Four of these join a utility drone's landing legs to its frame, which makes 600 a year. Each hangs under a 3 mm plate with four 4.5 mm holes on a 37 mm circle and takes the upright end of a 22 mm tube, which an M5 bolt crosses; a leg must come off without removing the body shell, which reaches 40 mm below the plate and leaves a 34 mm opening round the leg. A strip under the plate lies 23.5 mm from the tube's axis, and a touchdown pushes up with 324 N at a foot 114 mm to the side, in rain and washing water.

The foot's offset matters more than the push: 324 × 0.114 = 37 N m has to pass from tube to plate.

A bore of 22.1 mm holds the tube over 52 mm, more than two diameters. The neck is 28 mm across, which leaves 3 mm of wall and passes the shell's opening with at least 3 mm all round. Even if the full moment reached the cross hole, the stress would be 37,000 / 976 mm³ = 38 MPa.

The bolt crosses 45 mm below the plate, so its head is clear of the shell and the leg comes off with the shell in place.

The flange is 46 mm across, just inside the strip, and 7 mm thick for its M4 threads; the hardest-pulled screw takes about 550 N. The screws come from above, through the plate.

Everything but the five holes is round, so it is turned from 6061-T6 bar and then drilled.

The model, in CadQuery:

```python
"""Leg socket."""

import math
import cadquery as cq

LEAD_IN = 0.5
LEG_D = 22
LEG_PIN_D = 5.2
SOCKET_D, SOCKET_H, SOCKET_FLANGE_D, SOCKET_FLANGE_T, SOCKET_PCD, SOCKET_BOLT = 28, 52, 46, 7, 37, 45  # the cross bolt lies below the shell
SOCKET_BORE = LEG_D + 0.1

hole, neck, flange, c = SOCKET_BORE / 2, SOCKET_D / 2, SOCKET_FLANGE_D / 2, LEAD_IN
socket = (
    cq.Workplane("XZ")
    .polyline([(hole, 0), (hole, c - SOCKET_H), (hole + c, -SOCKET_H), (neck - 1, -SOCKET_H), (neck, 1 - SOCKET_H), (neck, -SOCKET_FLANGE_T), (flange - c, -SOCKET_FLANGE_T),
               (flange, c - SOCKET_FLANGE_T), (flange, 0)])
    .close()
    .revolve(360, (0, 0, 0), (0, 1, 0))
    .copyWorkplane(cq.Workplane("XY"))
    .rect(SOCKET_PCD / math.sqrt(2), SOCKET_PCD / math.sqrt(2), forConstruction=True)
    .vertices()
    .hole(4, SOCKET_FLANGE_T)
)
cross_bolt = cq.Workplane("XZ", origin=(0, 0, -SOCKET_BOLT)).circle(LEG_PIN_D / 2).extrude(SOCKET_D, both=True)

result = socket.cut(cross_bolt)
```
